Our truck's drive has a clutch that slips when a wheel jams. On each side of a plastic gear a steel disc, 28 mm across, is pressed toward it by a spring with about 90 N. We need the friction piece that goes between gear and disc: two a truck, 120,000 a year.

The gear has a raised hexagon on each face, 16.75 mm across flats and 1 mm high. The friction piece must turn with the gear and slide only on the steel. The gear itself mustn't touch the disc, since it would melt.

The clutch should slip at about 0.7 N m in total, so 0.35 N m for each piece. Slipping lasts a second or two at a time and makes heat and dust. The piece is replaced when worn.

Heat rules out ordinary plastics, so the pad is a phenolic friction compound, compression moulded as a flat ring that needs no machining.

It is as large as the disc, 28 mm, since a larger radius needs less friction for the same torque. A hexagonal hole, 17 mm across flats, keys it to the gear with 0.25 mm of play. The mean friction radius is then about 11.6 mm, and 0.35 / (0.0116 x 90) asks for a coefficient of 0.34, which must be confirmed on the compound. The pressure is low: 90 N on 365 mm² is 0.25 MPa.

The thickness is 1.5 mm. The gear's hexagon stands 1 mm high, so 0.5 mm can wear away before it reaches the steel. Both faces are alike, so the pad can't be fitted the wrong way round.

The part in CadQuery (millimetres):

```python
"""Slipper pad. Keyed on the spur gear's hexagon, so that it slides only on the steel disc."""

from math import cos, tau
import cadquery as cq

DRAFT = 0.7
DISC_D = 28
PAD_T = 1.5
PAD_KEY = 17

result = (
    cq.Workplane("XY")
    .circle(DISC_D / 2)
    .extrude(PAD_T, taper=DRAFT)
    .faces(">Z")
    .workplane(origin=(0, 0, PAD_T))
    .polygon(6, PAD_KEY / cos(tau / 12))
    .cutBlind(-PAD_T, taper=DRAFT)
)
```
